A hand works the arm of a bench bag sealer through this part, pressing down or lifting with up to 50 N, several times a minute. It caps the end of a metal arm that may grow warm: a beam with a flat back 27 mm wide, sides that spread 1° each as they go down, and end corners of 10 mm radius. The back's edges, at the sides and the end, are rounded to 3.5 mm within that width. Measured from the arm's end, two 3.4 mm holes pass through its 2 mm thick back on the centre line, at 13.5 and 48.5 mm. The yearly need is 50,000.

Warm metal and a bare hand call for a hard insulator, so the grip is compression-moulded in black phenolic. Its skirt reaches 10 mm down the arm's sides with 0.2 mm of clearance, so sideways pushes go into the arm and not into the screws.

The rim rises 5° towards the front, widens from about 33 to 39 mm and runs some 15 mm past the arm's end. That beak gives the fingers an edge to lift by. The mould parts along this rim.

The domed back stands up to 14.5 mm above the arm. It is cored from below to a 2.5 mm wall, because a solid lump would cure slowly and unevenly. The beak stays solid, nearly 10 mm at its thickest, and so sets the time in the press. Two 7.5 mm bosses stand in the hollow over the arm's holes. Their 2.65 mm pilots suit 2.9 mm thread-cutting screws, which enter 7.5 mm from below and stay out of sight.

The part in FreeCAD (millimetres):

```python
"""Grip. z = 0 is the arm's back; x runs towards the arm's end, which lies at x = 88.5.

GRIP_X and the ARM_ places are measured from the arm's hinge, at its other end.
"""

import math
import FreeCAD as App
import Part
from FreeCAD import Vector


def tan(degrees):
    return math.tan(math.radians(degrees))


WALL = 2.5
DRAFT = 1
RIB_DRAFT = 0.6
ARM_NOSE, ARM_LOW, ARM_TOP, ARM_HALF, NOSE_R = 397.5, -10.5, 19, 14, 10
ARM_EDGE_R = 3.5
GRIP_X, GRIP_LOW, GRIP_RISE, CROWN_R = 309, -10, 5, 44  # the grip's origin lies on the arm's back
CROWN = [(-3, 4.5), (20, 8.5), (45, 12), (72, 14.5), (88, 14.2), (107, 10.6)]
GRIP_PLANS = [(GRIP_LOW, 0, 0.4, 91.5, 15.7, 15.7, 12), (-8, GRIP_RISE, 0.3, 92.2, 15.8, 16, 12.2), (-4, GRIP_RISE, 0.15, 95.3, 16, 17.3, 13.8),
              (0, GRIP_RISE, 0, 103.5, 16.3, 20.3, 18), (16, GRIP_RISE, 1.5, 102, 14.8, 18.8, 16.5)]
GRIP_SCREWS, GRIP_BOSS, GRIP_PILOT = (40, 75), 7.5, 2.65  # phenolic takes thread-cutting screws in a pilot of 0.9 d


def outline(rear, nose, rear_half, nose_half, radius):
    """A plan with square rear corners and a rounded nose."""
    lean = math.atan((nose_half - rear_half) / (nose - rear))
    turn = (math.pi / 2 + lean) / 2  # half the angle that the nose arc sweeps
    setback = radius * math.tan(turn)
    x, y = nose - radius, nose_half - setback  # the arc's centre
    left = [
        Vector(rear, rear_half, 0),
        Vector(nose - setback * math.cos(lean), nose_half - setback * math.sin(lean), 0),
        Vector(x + radius * math.cos(turn), y + radius * math.sin(turn), 0),
        Vector(nose, y, 0),
    ]
    right = [Vector(p.x, -p.y, 0) for p in left]
    curves = [
        Part.LineSegment(right[0], right[1]),
        Part.Arc(right[1], right[2], right[3]),
        Part.LineSegment(right[3], left[3]),
        Part.Arc(left[3], left[2], left[1]),
        Part.LineSegment(left[1], left[0]),
        Part.LineSegment(left[0], right[0]),
    ]
    return Part.Wire([curve.toShape() for curve in curves])


def drafted_block(rear, nose, half, radius, height):
    """A block with square rear corners and a rounded nose that narrows upward by the draft."""
    narrowing = height * tan(DRAFT)
    x, y = nose - radius, half - radius  # the nose corners' axes
    # wedges rise along y, so they are turned upright
    body = Part.makeWedge(rear, 0, -half, -half + narrowing, rear + narrowing,
                          x, height, half, half - narrowing, x)
    front = Part.makeWedge(x, 0, -y, -y, x, nose, height, y, y, nose - narrowing)
    body = body.rotated(Vector(0, 0, 0), Vector(1, 0, 0), 90)
    front = front.rotated(Vector(0, 0, 0), Vector(1, 0, 0), 90)
    left = Part.makeCone(radius, radius - narrowing, height, Vector(x, y, 0), Vector(0, 0, 1), 90)
    right = Part.makeCone(radius, radius - narrowing, height, Vector(x, -y, 0), Vector(0, 0, 1), 90)
    right = right.rotated(Vector(x, -y, 0), Vector(0, 0, 1), -90)
    return body.multiFuse([front, left, right]).removeSplitter()


def post(d, height, draft=RIB_DRAFT):
    """A round boss or hole that widens upward by the draft."""
    return Part.makeCone(d / 2, d / 2 + height * tan(draft), height)


def arm_form(inset):
    """The arm's beam under its straight back, or the room so far inside it."""
    half, nose, radius = ARM_HALF - inset, ARM_NOSE - inset, NOSE_R - inset
    height = ARM_TOP - inset - ARM_LOW
    form = drafted_block(-20, nose, half, radius, height)
    top_edges = [edge for edge in form.Edges if edge.BoundBox.ZMin > height - 0.01]
    nose_edge = max(top_edges, key=lambda edge: edge.CenterOfMass.x)
    # the fillet runs on round the nose and along both sides
    return form.makeFillet(ARM_EDGE_R - inset, [nose_edge]).translated(Vector(0, 0, ARM_LOW))


def crown(inset):
    """All that lies under the grip's domed back."""
    upright = App.Rotation(Vector(1, 1, 1), 120)  # turns x to y, y to z and z to x
    sections = []
    for x, z in CROWN:
        section = Part.Wire([Part.makeCircle(CROWN_R - inset)])
        section.Placement = App.Placement(Vector(x, 0, z - CROWN_R), upright)
        sections.append(section)
    return Part.makeLoft(sections, True, False, False, 8)


def grip_room(inset):
    """The hollow between the arm's back and the dome."""
    half, nose = ARM_HALF + 1 - inset, ARM_NOSE - GRIP_X + 2 - inset
    room = drafted_block(inset, nose, half, NOSE_R, 20).translated(Vector(0, 0, -4))
    return room.common(crown(inset))


def grip_body(rows):
    """A loft through some of the grip's plans."""
    sections = []
    for z, rise, *plan in rows:
        section = outline(*plan)
        section.Placement = App.Placement(Vector(0, 0, z), App.Rotation(Vector(0, 1, 0), -rise))
        sections.append(section)
    return Part.makeLoft(sections, True, False, False, 8)


hem, neck, flare, rim, above = GRIP_PLANS
grip = (
    grip_body((hem, neck))
    .fuse(grip_body((neck, flare, rim)))
    .fuse(grip_body((rim, above)))
    .common(crown(0))
)
top = max(grip.Faces, key=lambda face: face.CenterOfMass.z)
grip = grip.makeFillet(1, top.Edges)
grip = grip.cut(arm_form(-0.2).translated(Vector(-GRIP_X, 0, -ARM_TOP - 0.2)))
grip = grip.cut(grip_room(WALL))
for x, height in zip(GRIP_SCREWS, (10, 13)):  # bosses
    grip = grip.fuse(post(GRIP_BOSS, height).translated(Vector(x, 0, 0)))
    grip = grip.cut(post(GRIP_PILOT, height - 1.3, -RIB_DRAFT).translated(Vector(x, 0, 0)))

result = grip
Part.show(result)
```
